This piece protects the lower left front corner of a 1.1 kg portable instrument, is one of its four feet, and supports its folded screen. Sizes in mm from the instrument's middle at ground level: x forward, y out to the left, z up.

- Case wall: y 58.5 at z 33, leaning in 1° above and below. From x -12 to 39 it steps in by 0.6 below z 14. The corner is cut from (40, 58.5) to (49, 50). Underside at z 5.
- The wall is in two parts that meet at z 33: the case below, which carries the ear, and the shell above, which lifts off once its screws are out.
- An ear on the wall, x 29 to 38 and z 30 to 41, stands out to y 60.3.
- An M3 screw at x 33.5, z 37 clamps the ear through a metal spacer: flange 7 x 0.5, neck 4.5, length 1.5. Its head is 5.7 across.
- The folded screen's back lies on the slope through x 65.3, z 0.5 and x 60.1, z 27, and reaches out to y 57.
- Keep the underside free inside y 45, where the battery comes out.
- Falls of 0.5 m onto concrete; outdoor use.
- 2,000 a year.

The corner must absorb a fall of 1.1 x 9.81 x 0.5 = 5.4 J and stand weather, so I make it of EPDM rubber, compression moulded and bonded to the case. No adhesive goes above z 33, so that the shell still lifts off.

A skin a little over 2 mm thick follows the wall. Its low strip stands 0.6 mm off the wall's step, and the adhesive fills this gap. Bevelled treads stand 3 mm above it, out to y 63.5, and meet a blow before the skin does. The mould parts at their foot.

The foot is 5 mm thick, fills the height under the case and starts at y 48, clear of the battery. In front of the case, a solid block ends in a face at the screen's own slope, so the folded screen lies flat on rubber. The block starts at x 42, so that it beds on over 7 mm of the cut corner. Started at x 46, it would touch the case only on a strip about 2 mm wide, and a fall on the screen could push it past the corner.

The screw must not clamp through rubber, or it would work loose. The hole therefore passes the spacer's neck, and a 1.3 mm web is caught between flange and screw head, which squeeze it to about 1 mm. Two more treads flank the head and stand higher than it.

CAD program (FreeCAD, mm):

```python
"""Left front bumper. Here y points right, so the bumper lies at negative y; depths are measured out to the left."""

import FreeCAD as App
import Part
from FreeCAD import Vector
from math import cos, radians, sin, tan

SIDES = (-1, 1)  # behind and in front of the screw
DRAFT = 1
HALF_W = 58.5
CASE_Z = 5
SHELL_Z = 33
SKIRT_Z = 72
PLAN = [(-59, 53), (-54, HALF_W), (40, HALF_W), (49, 50)]  # outlines are given by their right half
LOW_SCREWS, LOW_SCREW_Z, TREAD_Y, BUMPER_Y = (-43, 33.5), 37, 60.5, 62
EAR_Y = 60.3
SPACER_D = 4.5
SPACER_FLANGE = 7
MONITOR_HINGE, MONITOR_TILT = (55.5, 79.5), 11
MONITOR_Z = (-4, 5)


def both(half):
    """A symmetric outline from its right half."""
    return half + [(x, -y) for x, y in half[::-1]]


def box(x0, x1, y0, y1):
    return [(x0, y0), (x1, y0), (x1, y1), (x0, y1)]


def about(x, y, length, width):
    return box(x - length / 2, x + length / 2, y - width / 2, y + width / 2)


def side(points, y):
    """A side view: x, z, and depth toward the left."""
    return [Vector(x, -y, z) for x, z in points]


def corners(points):
    """Each corner with the directions to its neighbours."""
    for before, p, after in zip(points[-1:] + points[:-1], points, points[1:] + points[:1]):
        yield p, (before - p).normalize(), (after - p).normalize()


def inset(points, d):
    """A convex outline with its sides moved in by d."""
    return [p + (u + v) * (d / u.cross(v).Length) for p, u, v in corners(points)]


def polygon(points):
    return Part.makePolygon(points + points[:1])


def rounded(points, r):
    """A closed wire with corners of radius r."""
    arcs = []
    for p, u, v in corners(points):
        half = u.getAngle(v) / 2
        reach = r / tan(half)
        middle = p + (u + v).normalize() * (r / sin(half) - r)
        arcs.append(Part.Arc(p + u * reach, middle, p + v * reach))
    edges = []
    for arc, following in zip(arcs, arcs[1:] + arcs[:1]):
        edges.append(arc.toShape())
        edges.append(Part.LineSegment(arc.EndPoint, following.StartPoint).toShape())
    return Part.Wire(edges)


def prism(points, y0, y1, r=0):
    """The side outline at depth y0, drawn to y1. r rounds its corners."""
    outline = side(points, y0)
    wire = rounded(outline, r) if r else polygon(outline)
    return Part.Face(wire).extrude(Vector(0, y0 - y1, 0))


def post(x, z, d, y0, y1):
    """A boss or hole of diameter d."""
    return Part.makeCylinder(d / 2, y1 - y0, Vector(x, -y0, z), Vector(0, -1, 0))


def drafted(points, z0, z1, draft):
    """The plan outline at z0, drawn to z1 and narrowing by the draft angle."""
    start = [Vector(x, y, z0) for x, y in points]
    end = [Vector(x, y, z1) for x, y in points]
    end = inset(end, abs(z1 - z0) * tan(radians(draft)))
    return Part.makeLoft([polygon(start), polygon(end)], True, True)


def tread(points, y0, y1):
    """A block of a bumper, with bevelled edges."""
    block = prism(points, y0, y1 - 0.8, r=1.2)
    d = 0.8 * tan(radians(40))
    base = rounded(side(points, y1 - 0.8), 1.2)
    top = rounded(inset(side(points, y1), d), 1.2 - d)
    bevel = Part.makeLoft([base, top], True, True)
    return block.fuse(bevel)


def screw_tread(part, x, z, y0, y1):
    for s in SIDES:
        part = part.fuse(tread(about(x + s * 4.5, z, 7, 10), y0, y1))
    return (
        part.cut(post(x, z, 6.4, y0, y1))
        .cut(post(x, z, SPACER_D, 50, y0))
        .cut(post(x, z, SPACER_FLANGE + 0.2, 50, y0 - 1.3))
    )


def fit_on_case(part, x):
    """A lower bumper's block at its screw, and its seat on case and shell."""
    part = screw_tread(part, x, LOW_SCREW_Z, BUMPER_Y, BUMPER_Y + 2)
    shell = drafted(both(PLAN), SHELL_Z, SKIRT_Z, DRAFT)
    case = drafted(both(PLAN), SHELL_Z, CASE_Z, DRAFT)
    low_ear = Part.makeBox(9, EAR_Y + 1 - HALF_W, 3, Vector(x - 4.5, -EAR_Y, SHELL_Z - 3))
    ear = drafted(box(x - 4.5, x + 4.5, -EAR_Y, -HALF_W), SHELL_Z, LOW_SCREW_Z + 4, DRAFT / 2)
    relief = prism(about(x, LOW_SCREW_Z - 1.5, 9.2, 11.2), 50, EAR_Y - 0.05)
    return part.cut(shell).cut(case).cut(relief).cut(low_ear).cut(ear)


BUMPER_EDGE, FOOT, FOOT_Y, REST_Y = [(57, 29), (65.5, 0)], box(22, 40, 0, CASE_Z), 56, 58


def make_left_front_bumper():
    tilt = radians(MONITOR_TILT)

    def rest(z):
        return MONITOR_HINGE[0] + (MONITOR_Z[0] - 1.5) / cos(tilt) + (MONITOR_HINGE[1] - z) * tan(tilt)

    part = (
        prism([(24, 28), (24, 44.5), (42, 44.5), (43, 33), *BUMPER_EDGE, (46, 0), (44, 3), (18, 3), (18, 7.5), (42, 7.5), (42, 24), (38, 28)], 57.7, TREAD_Y, r=1.4)
        .fuse(prism(box(24, 42, 28, 44.5), TREAD_Y, BUMPER_Y, r=2))
        .fuse(prism(box(22, 40, 3, CASE_Z), FOOT_Y, REST_Y))
        .fuse(prism(FOOT, 48, FOOT_Y, r=1))
        .fuse(prism([(42, 0.5), (rest(0.5), 0.5), (rest(27), 27), (42, 27)], 51, REST_Y))  # the folded monitor lies on this, and the case's cut corner backs it
    )
    for z0, z1 in ((0.5, 13), (14.5, 26.5)):
        for x in (49, 57):
            part = part.fuse(tread([(x - z0 / 5, z0), (x + 6.5 - z0 / 5, z0), (x + 6.5 - z1 / 5, z1), (x - z1 / 5, z1)], TREAD_Y, 63.5))
    return fit_on_case(part, LOW_SCREWS[1]).removeSplitter()


result = make_left_front_bumper()
Part.show(result)
```
